- Turns a worm by a handwheel.
- Datum: the worm's middle, z towards the handwheel.
- Bronze bearings from z 22 to 40.5 on both sides, bored 15.88 mm. Pressing them in can close the bore by 0.035 mm. A cap shuts the far bearing at z −40.5; a lip seal sits at the near one.
- Worm: bore 15.88 mm, held by a set screw at z −15.3, whose point is 3.2 mm in diameter and 2.3 mm long.
- Handwheel hub: bore 15.88 mm, from z 47 to 98. Its set screw at z 63 has a point 4 mm in diameter and 3.2 mm long.
- Torque: 8.8 N·m at most, both ways. The worm's thrust goes to the case.
- The shaft is pushed in from the handwheel's side, through bearings and worm. The seal then goes on over its end.
- 120 a year.

One plain diameter suits every neighbour, because the shaft has to pass through both bearings and the worm. It is 15.785 mm, which leaves 0.055 mm of running play after the bearings have closed up. Both ends taper by 0.5 mm over 1.5 mm, to enter the bores and spare the seal's lip.

The shaft runs from z −39, just short of the cap, to z 82, which puts 35 mm inside the hub.

Two drilled pockets take the set screws' points, so torque does not depend on friction. They are 3.3 and 4.1 mm wide and about 2 and 2.9 mm deep, both on the same side. The worm's pocket is worked hardest. At 8.8 N·m its point pushes with about 1.3 kN on 3.2 × 2 mm, roughly 200 MPa. That calls for C45 and not mild steel. Away from the pockets the shaft sees only 11 MPa in twist.

It is turned, cross drilled and oiled.

The part in CadQuery (millimetres):

```python
"""Worm shaft."""

import cadquery as cq

IN = 25.4
WORM_BORE = 5 / 8 * IN
LEAD_IN = (0.5, 1.5)
RUN = 0.09
WORM_SHAFT_Z = (-39, 82)
HUB_Z = 47
WORM_DOG, WORM_DOG_Z, HUB_DOG, HUB_DOG_Z = (3.2, 2.3), -15.3, (4, 3.2), 16  # a point's diameter and length; its place in the piece


def turned(*outline):
    """A round piece from its half section, as (radius, z)."""
    return cq.Workplane("XZ").polyline(outline).close().revolve(360, (0, 0, 0), (0, 1, 0))


def shaft(bore, start, end):
    r, (rise, run) = (bore - RUN) / 2, LEAD_IN
    return turned((0, start), (r - rise, start), (r, start + run), (r, end - run), (r - rise, end), (0, end))


piece = shaft(WORM_BORE, *WORM_SHAFT_Z)
for z, (d, length) in ((WORM_DOG_Z, WORM_DOG), (HUB_Z + HUB_DOG_Z, HUB_DOG)):
    pocket = cq.Workplane("YZ", origin=(WORM_BORE / 2, 0, z)).circle((d + 0.1) / 2).extrude(-(length - 0.3))
    piece = piece.cut(pocket)

result = piece
```
